A compound gear for the fast end of a small servo's gear train, running at up to 6,300 rpm. All heights are from the underside of its wheel, in mm.

It turns on a fixed 1.2 pin. A boss 2.6 across rises round the pin to 1.0 and carries the gear's weight and thrust. The motor's brass pinion (8 teeth, module 0.3, 25°, shift +0.4, tip 3.15 across) stands 6.15 away and spans −0.2 to 1.0; we want 33:8 here. Walls beside that pinion begin 5.35 from the pin.

On the same side, 6.45 from the pin, it drives a 34-tooth steel wheel (module 0.3, 25°, shift −0.7) between 2.45 and 3.65, at 34:9. The next gear on the pin rests on it at 4.05. Torque is 6 mN m at worst. Greased. We build 200,000 a year and want it quiet.

At 6 mN m the 9-tooth pinion pushes with 6 / 1.35 = 4.4 N. Over a 1.2 mm face that is about 30 MPa at the root, half of what acetal bears. So the gear is moulded in acetal, which is quiet against brass and hardly swells in damp.

The 33-tooth wheel is 0.8 mm wide and 10.35 mm across, which clears the wall by 0.17 mm. A 4.2 mm hub carries the pinion up and ends 0.4 mm below the steel wheel. The pinion's +0.7 shift thickens its teeth and leaves 0.49 mm of plastic between root and bore.

The bore is 1.24 mm and starts on the boss at 1.0 mm, so above its 0.3 mm lead-in the gear is guided over 2.75 mm of pin. A shallow well under the hub takes the gate, whose mark stays above the wheel's underside. The pinion's upper tooth ends are chamfered to lead in the steel wheel.

The part in FreeCAD (millimetres):

```python
"""First gear."""

import math
import FreeCAD as App
import Part
from FreeCAD import Vector

UPPER_SEAM = 18.4
LEAD_IN, INSIDE_R = 0.3, 0.2
STAGES = [(0.3, 8, 33), (0.3, 9, 34), (0.3, 8, 35), (0.4, 7, 26)]
PRESSURE_ANGLE = 25
SHIFTS = [0.4, 0.7, 0.45, 0.5]  # thicken the pinions' teeth and thin the wheels'
PINION_TIPS, WHEEL_TIPS = [1.25, 1.47, 1.28, 1.28], [0.75, 0.55, 0.75, 0.65]  # addenda, in modules
BACKLASH, TIP_ROOM = 0.18, 0.25  # in modules: every mesh runs from 0.06 under its centre distance to 0.11 over it
MAIN_PIN_D = 1.2
PIN_PLAY = 0.04
FACES = [0.8, 1.2, 1.1, 2.5]  # widths of the four wheels
GEAR_GAP, DECK_GAP = 0.4, 0.3  # between wheels that overlap; under the first and the second wheel
GEAR1_Z, GEAR2_Z = UPPER_SEAM + DECK_GAP, 21.15
GEAR3_Z = GEAR2_Z + FACES[1] + GEAR_GAP
GEAR1_HUB_D, GEAR1_HUB_H = 4.2, GEAR2_Z - GEAR_GAP - GEAR1_Z
SEAT_D, SEAT_Z = 2.6, 19.7  # boss of the main pin, inside the first gear's hub
GATE_WELL_D = 4.8
WEB_SINK = 0.4


def tan(angle):
    return math.tan(math.radians(angle))


def turned(points):
    """A solid of revolution about an upright axis, from (radius, z) points; a third number rounds that corner."""
    corners = [Vector(p[0], 0, p[1]) for p in points]
    edges, last = [], corners[0]
    for k in range(1, len(points)):
        here = corners[k]
        if len(points[k]) == 3 and points[k][2]:
            r = points[k][2]
            back = (corners[k - 1] - here).normalize()
            ahead = (corners[(k + 1) % len(corners)] - here).normalize()
            half = back.getAngle(ahead) / 2
            start, end = here + back * (r / math.tan(half)), here + ahead * (r / math.tan(half))
            middle = here + (back + ahead).normalize() * (r / math.sin(half) - r)
            edges.append(Part.LineSegment(last, start).toShape())
            edges.append(Part.Arc(start, middle, end).toShape())
            last = end
        else:
            edges.append(Part.LineSegment(last, here).toShape())
            last = here
    edges.append(Part.LineSegment(last, corners[0]).toShape())
    return Part.Face(Part.Wire(edges)).revolve(Vector(0, 0, 0), Vector(0, 0, 1), 360)


def seat(d, mouth, floor, taper=0.0, lead_in=LEAD_IN, corner=0.0):
    """A blind bore with a lead-in at its mouth; d holds at the floor."""
    way = math.copysign(1, floor - mouth)
    r = d / 2 + abs(floor - mouth) * tan(taper)
    return turned([(0, mouth), (r + lead_in, mouth), (r, mouth + way * lead_in), (d / 2, floor, corner), (0, floor)])


def toothed(module, teeth, shift, addendum, dedendum, phase, z):
    """An involute outline with round roots; a tooth points along phase."""
    alpha = math.radians(PRESSURE_ANGLE)
    pitch_r, step = module * teeth / 2, 360 / teeth
    base_r, tip_r, root_r = pitch_r * math.cos(alpha), pitch_r + module * addendum, pitch_r - module * dedendum
    thickness = math.pi / 2 + 2 * shift * math.tan(alpha) - BACKLASH / 2

    def half_angle(r):
        roll = math.acos(min(base_r / r, 1))
        return math.degrees(thickness / teeth + math.tan(alpha) - alpha - math.tan(roll) + roll)

    def at(r, angle):
        return Vector(r * math.cos(math.radians(angle)), r * math.sin(math.radians(angle)), z)

    def spline(points):
        curve = Part.BSplineCurve()
        curve.interpolate(points)
        return curve.toShape()

    foot_r = root_r + 0.2 * module
    radii = [foot_r + (tip_r - foot_r) * k / 6 for k in range(7)]
    edges = []
    for a in (phase + k * step for k in range(teeth)):
        rising, falling = [at(r, a - half_angle(r)) for r in radii], [at(r, a + half_angle(r)) for r in reversed(radii)]
        edges.append(spline(rising))
        edges.append(Part.Arc(rising[-1], at(tip_r, a), falling[0]).toShape())
        edges.append(spline(falling))
        edges.append(Part.Arc(falling[-1], at(root_r, a + step / 2), at(foot_r, a + step - half_angle(foot_r))).toShape())
    return Part.Face(Part.Wire(edges))


def pinion(stage, toward, low, high):
    """A stage's pinion, with a tooth toward its wheel; the teeth's upper ends are chamfered, to lead that wheel in."""
    module, teeth, _ = STAGES[stage]
    tip = module * (teeth / 2 + PINION_TIPS[stage])
    outline = toothed(module, teeth, SHIFTS[stage], PINION_TIPS[stage], WHEEL_TIPS[stage] + TIP_ROOM, toward, low)
    body = outline.extrude(Vector(0, 0, high - low))
    return body.cut(turned([(tip - LEAD_IN, high), (tip + LEAD_IN, high - LEAD_IN), (tip + LEAD_IN, high)]))


def wheel(stage, toward):
    """A stage's wheel, with a gap toward its pinion."""
    module, _, teeth = STAGES[stage]
    return toothed(module, teeth, -SHIFTS[stage], WHEEL_TIPS[stage], PINION_TIPS[stage] + TIP_ROOM, toward + 180 / teeth, 0.0)


height, hub_r, thrust = GEAR3_Z - GEAR1_Z, GEAR1_HUB_D / 2, SEAT_Z - GEAR1_Z
gear = wheel(0, 0).extrude(Vector(0, 0, FACES[0]))
gear = gear.fuse(turned([(0, FACES[0]), (hub_r + 1.0, FACES[0]), (hub_r + 0.1, FACES[0] + 0.7, INSIDE_R), (hub_r, GEAR1_HUB_H, INSIDE_R), (0, GEAR1_HUB_H)]))
gear = gear.fuse(pinion(1, 0, GEAR1_HUB_H, height)).removeSplitter()
gear = gear.cut(seat(GATE_WELL_D, 0, WEB_SINK, taper=10, lead_in=0.05, corner=INSIDE_R / 2))
gear = gear.cut(seat(SEAT_D + 0.3, WEB_SINK, thrust, taper=3, lead_in=0.05, corner=INSIDE_R))
gear = gear.cut(seat(MAIN_PIN_D + PIN_PLAY, thrust, height))

result = gear.removeSplitter()
Part.show(result)
```
